Each of the two cell stacks in a drone's battery stands on a soft layer, which spares the pouches from the hard floor in a rough landing.

- Stack: 104 x 240 mm in plan, 120 mm high, 6.3 kg, flat underneath.
- Upright webs stand 0.5 mm outside the stack on one long side and both ends.
- Floor to lid: 140.8 mm. The cells may swell upward by 12 mm, and foam above them needs nearly 3 mm more when fully squeezed.
- Landing: up to twice the stack's weight.
- The layer lies on a flat nylon floor. It must not soak up moisture.
- 100 a year.

The height decides the thickness. Of the 140.8 mm, the stack takes 120, and swelling with the squeezed foam above it takes almost 15, so about 6 mm is left under the cells. I use 8 mm foam that settles by a quarter, to 6 mm.

It covers the stack's whole footprint, 104 x 240 mm, because pouch cells dislike edges and local pressure. The stack's own weight is then only 62 N over 24,960 mm², or 2.5 kPa, and 5 kPa in the landing. The foam above adds its push. The grade that settles to 6 mm under the two together is still to be found by test; a stiffer one would lift the stack and eat into the room for swelling.

Closed-cell foam does not take up water. It is cut by laser from sheet, and its corners have a 4 mm radius. The mat is glued to the floor, and webs stand along three sides of the stack, so it needs no rim.

The model, in FreeCAD:

```python
"""Cell mat."""

import FreeCAD as App
import Part
from FreeCAD import Vector

CELLS_SIZE = (104, 240, 120)
MAT_T = 8
CORNER_R = 4

width, length = CELLS_SIZE[:2]
foam = Part.makeBox(width, length, MAT_T, Vector(-width / 2, -length / 2, 0))

upright = [
    e
    for e in foam.Edges
    if e.BoundBox.XLength < 0.01 and e.BoundBox.YLength < 0.01
]
foam = foam.makeFillet(CORNER_R, upright)

result = foam
Part.show(result)
```
